The magnet coil of a small 24 V holding brake needs a carrier that insulates it from the steel body and on which it can be wound before it goes in. The body has a ring-shaped room 11 mm deep between a central pole of 21 mm and an outer wall of 33 mm, open at the top, where a moving plate closes it, and with a 3 mm slot on one side through which both leads leave. The coil has 820 turns of 0.19 mm wire, 0.21 mm over its enamel, laid in even layers, with tape over the outside. It reaches 120 °C and is bonded in place; 5,000 are made a year.

Copper space decides this piece, so its walls are thin: 0.8 to 0.95 mm in glass-filled PBT, rated V0. It is injection moulded round a core pin, with two slides that form the winding's room.

- The bore clears the 21 mm pole by 0.1 mm on the radius and opens by 0.7° for release. The rims clear the outer wall by 0.2 mm.
- At 10.8 mm long, it stays 0.2 mm below the body's face and can't touch the moving plate.
- Between the flanges lie about 9 mm, enough for 41 turns of 0.21 mm. Twenty layers take 4.2 of the 4.75 mm from core to rim and leave room for tape.
- The flanges' inner faces lean by 1.5° so that the slides let go.
- A slot 1.2 mm wide in the bottom flange brings the wire's start out from the core without crossing the layers.

The part in build123d (millimetres):

```python
"""Brake bobbin."""

from math import radians, tan
from build123d import *

core_draft = 2
pole_d = 21
coil_room_d = 33
bobbin_wall = 0.8
bobbin_l = 10.8
bobbin_play = 0.1
bobbin_slot_w = 1.2
bobbin_r, bobbin_rim_r = pole_d / 2 + bobbin_play, coil_room_d / 2 - 2 * bobbin_play
bobbin_core_r = bobbin_r + bobbin_wall + 0.15
CUT = Mode.SUBTRACT


def slope(length, angle=core_draft):
    return length * tan(radians(angle))


def half_section(*points, plane=Plane.XZ):
    """A closed outline of (radius, z) points, to revolve."""
    with BuildSketch(plane) as outline:
        Polygon(*points, align=None)
    return outline.sketch


def winding_corners(outer_r):
    near, far = [bobbin_wall + slope(bobbin_rim_r - r, 1.5) for r in (bobbin_core_r, outer_r)]
    return [(outer_r, far), (bobbin_core_r, near), (bobbin_core_r, bobbin_l - near), (outer_r, bobbin_l - far)]


with BuildPart() as bobbin:
    revolve(half_section((bobbin_r, 0), (bobbin_rim_r, 0), *winding_corners(bobbin_rim_r), (bobbin_rim_r, bobbin_l), (bobbin_r + slope(bobbin_l, 0.7), bobbin_l)), Axis.Z)
    with Locations((-bobbin_core_r - 0.3, 0)):  # slot for the winding's start
        Box(bobbin_rim_r, bobbin_slot_w, 2 * bobbin_wall, align=(Align.MAX, Align.CENTER, Align.MIN), mode=CUT)

result = bobbin.part
```
